The user switches a 20 A branch breaker with this handle, which also carries the moving contact arm. Datum: its pivot axis, midway through the pole; X toward the load end, Y toward the door, in mm.

- The case gives 14.8 between its walls, with a 3.2 pivot hole in each.
- ON leans 17° toward -X and OFF 17° toward +X; travel continues 2° past OFF.
- The finger slot, 7.4 wide, opens at Y 9; no live part may be reached through it. Behind it the case leaves a radius of 7.35 free about the axis, and below the axis it opens out for the arm and its carrier. The closed door leaves room up to Y 34.
- The arm, 9 wide, hangs on two headed 2 mm pins, at (3.1, -17.7) when ON. A spring loads them with about 32 N together.
- The spring and a flat latch lever work in the middle plane and must pass freely.
- At OFF the handle must rest on a 2 mm cross pin at (-10.7, -13.6), and push it beyond.
- 38 per panel, 456,000 a year.

Knob, pivot and arm carrier are one moulding, so the arm's position depends on no joint between them. Glass-filled, flame-retardant PBT insulates the user from the arm and suits the volume.

A drum of 7 mm radius stays behind the finger slot at every angle. Below it the body splits into two cheeks, with 9.2 mm between them for the 9 mm arm, the spring and the lever. A mould slide forms this hollow.

Each cheek is about 2.5 mm thick and 6.3 mm wide. The pin heads sink 0.8 mm into it and clear the case wall. About 1.75 mm of plastic then bears each pin: 16 N / (2 × 1.75) = 4.6 MPa on average. The arm's legs, 1 mm thick, load the pins about 1.5 mm inward of that bearing's middle, which adds 6 × 16 × 1.5 / (2 × 1.75²) = 23.5 MPa at the cheek's inner edge. The 28 MPa there is about a quarter of the plastic's strength of some 120 MPa at room temperature. But the spring pulls all the time and the breaker runs warm, which lowers that strength and lets the plastic creep: the pins' hold must still be tested warm, under the spring's load. The cheeks' edges meet the cross pin at OFF.

Trunnions of 3 mm turn in the case. The knob is 7 mm square and reaches 24 mm from the axis. Recesses from both sides leave a 2 mm web, so it has no thick core to sink. A 2 mm hole in the web takes a handle tie.

The part in OpenSCAD (millimetres):

```openscad
// Breaker handle. Knob on a hollow drum with two trunnions. Its two cheeks carry the arm, and at OFF lie against the cross pin.
// The origin is on the pivot axis, midway through the pole; the knob is drawn upright along Y, midway between ON and OFF.

$fn = 96;
eps = 0.01;

SIDES = [-1, 1];
DRAFT = 0.5;
WALL = 2.5;
ROOM_HALF = 7.4;
CASE_PLAY = 0.1;
WORKS_HALF = ROOM_HALF - 2 * CASE_PLAY;
KNOB_HALF = 3.5;
KNOB_TOP = 24;
KNOB_ROUND = 1.5;
TRUNNION = 3;
TRUNNION_END = 9;
DRUM_R = 7;
DRUM_WALL = 2;
CHEEK_ANGLE = -7;
CHEEK_HALF = 3.2;
CHEEK_NECK = 12;
CHEEK_REACH = 19;
KNOB_RECESS_Y = 15;
KNOB_RECESS_LENGTH = 14;
KNOB_RECESS_WIDTH = 3.2;
KNOB_RECESS_DEEP = 2.5;
KNOB_RECESS_DRAFT = 2;
TIE_HOLE_Y = 19.5;
TIE_HOLE = 2;
ARM_PIVOT_R = 18;
ARM_HALF = 4.5;
ARM_EYE = 2.6;
PIVOT_D = 2;
PIVOT_HEAD = 3.4;
PIVOT_HEAD_HEIGHT = 0.7;
PIVOT_PRESS = 0.02;
PIVOT_SEAT = WORKS_HALF - CASE_PLAY - PIVOT_HEAD_HEIGHT;

function spot(x, y) = [
    x * cos(CHEEK_ANGLE) - y * sin(CHEEK_ANGLE),
    x * sin(CHEEK_ANGLE) + y * cos(CHEEK_ANGLE)
];

// A moulded convex outline: it narrows from the middle plane to both sides
module drafted(half) {
    hull() {
        linear_extrude(eps, center = true) children();
        for (side = SIDES)
            translate([0, 0, side * (half - eps / 2)])
                linear_extrude(eps, center = true)
                    offset(delta = -half * tan(DRAFT)) children();
    }
}

// The upper half of the drum, with flanks that run on into the cheek below its neck
module drum_outline() {
    flanks = [for (side = SIDES)
        let (shoulder = [side * DRUM_R, 0], neck = spot(side * CHEEK_HALF, -CHEEK_NECK))
            shoulder + 1.1 * (neck - shoulder)];
    polygon(concat(
        [for (i = [0 : $fn / 2]) DRUM_R * [cos(i * 360 / $fn), sin(i * 360 / $fn)]],
        flanks
    ));
}

module cheek_outline() {
    rotate(CHEEK_ANGLE)
        hull()
            for (y = [0, -CHEEK_REACH])
                translate([0, y]) circle(CHEEK_HALF);
}

module knob_outline() {
    hull() {
        translate([-KNOB_HALF, 0]) square([2 * KNOB_HALF, KNOB_TOP - KNOB_ROUND]);
        for (side = SIDES)
            translate([side * (KNOB_HALF - KNOB_ROUND), KNOB_TOP - KNOB_ROUND])
                circle(KNOB_ROUND);
    }
}

module knob_recess() {
    r = KNOB_RECESS_WIDTH / 2;
    slope = tan(KNOB_RECESS_DRAFT);
    hull()
        for (end = SIDES)
            translate([0, KNOB_RECESS_Y + end * (KNOB_RECESS_LENGTH / 2 - r), KNOB_HALF - KNOB_RECESS_DEEP])
                cylinder(h = KNOB_RECESS_DEEP + eps, r1 = r - KNOB_RECESS_DEEP * slope, r2 = r + eps * slope);
}

// The room for arm, spring and latch lever, in the drum and between the cheeks; it widens away from the knob, to reach.
module handle_hollow(reach) {
    inside = DRUM_R - DRUM_WALL;
    wide = DRUM_R + DRUM_WALL / 2;
    taper = [for (y = [-reach, DRUM_R])
        [y, ARM_HALF + CASE_PLAY - (ARM_PIVOT_R - 2 * ARM_EYE + y) * tan(DRAFT)]];
    intersection() {
        linear_extrude(2 * ROOM_HALF, center = true) {
            circle(inside);
            translate([-wide, -reach]) square([2 * wide, reach]);
        }
        rotate([90, 0, 90])
            linear_extrude(4 * wide, center = true)
                polygon([taper[0], taper[1], [taper[1][0], -taper[1][1]], [taper[0][0], -taper[0][1]]]);
    }
}

pivot = spot(0, -ARM_PIVOT_R);

difference() {
    union() {
        drafted(WORKS_HALF) drum_outline();
        drafted(WORKS_HALF) cheek_outline();
        drafted(KNOB_HALF) knob_outline();
        cylinder(h = 2 * TRUNNION_END, d = TRUNNION, center = true);
    }
    for (side = SIDES)
        mirror([0, 0, side < 0 ? 1 : 0]) {
            translate([pivot[0], pivot[1], PIVOT_SEAT])
                cylinder(h = WALL, d = PIVOT_HEAD + 2 * CASE_PLAY);
            // The knob is cored from both sides; its hole takes a handle tie
            knob_recess();
        }
    handle_hollow(2 * CHEEK_REACH);
    translate([0, TIE_HOLE_Y, 0])
        cylinder(h = 4 * WORKS_HALF, d = TIE_HOLE, center = true);
    translate([pivot[0], pivot[1], 0])
        cylinder(h = 4 * WORKS_HALF, d = PIVOT_D - PIVOT_PRESS, center = true);
}
```
